Seal for the two upright sides of a cabinet door.
- It sits on the door's flat, painted inside face.
- It closes on the body's frame, a flat band that runs round a front 600 wide and 1400 high. The band lies between 27.9 and 42 mm in from the outer faces.
- Door shut, the gap between door and band is 5.5 mm, give or take 1.
- Strips of the same section run along the top and bottom and must meet these without an opening at the corners.
- The door is only 1.2 mm steel, so the seal may push with 0.1 N per mm of length at most.
- Indoors, -20 to +50 °C; the door is opened now and then for service.
- Two a cabinet, 1,000 a year.

A thin door calls for a soft seal, and a solid strip would push too hard at this squeeze. I take a hollow D section of closed-cell sponge, 12 mm wide and 8 high with 1.5 mm walls. At 5.5 mm it is squeezed by 31 %, with an estimated 0.05 N/mm. At a 6.5 mm gap it is still squeezed by 19 %; the force at a 4.5 mm gap is to be tested.

The band offers 14.1 mm of flat width. Set 29 mm in from the outer faces, the 12 mm strip keeps about 1 mm to either side. That makes its outer edge 1400 - 2 × 29 = 1342 mm long.

Both ends are cut at 45°, so four strips close the corners without moulded corner pieces. The profile comes extruded with an adhesive back and only needs cutting to length.

The part in build123d (millimetres):

```python
"""Upright gasket, drawn lying along y. Origin: the middle of its glued face; +x is its outer edge, +z points to the frame."""

from build123d import *

HEIGHT = 1500
PLINTH_H = 100
BODY_H = HEIGHT - PLINTH_H
GASKET_W = 12
GASKET_T = 8
GASKET_WALL = 1.5
GASKET_IN = 29
CUT = Mode.SUBTRACT
length = BODY_H - 2 * GASKET_IN

with BuildPart() as strip:
    with BuildSketch(Plane.XZ) as section:
        SlotOverall(2 * GASKET_T, GASKET_W, rotation=90)
        split(bisect_by=Plane.XZ, keep=Keep.BOTTOM)
        offset(section.sketch_local, -GASKET_WALL, mode=CUT)
    extrude(amount=length / 2, both=True)
    for s in (-1, 1):
        split(bisect_by=Plane((GASKET_W / 2, s * length / 2, 0), z_dir=(1, -s, 0)))

result = strip.part
```
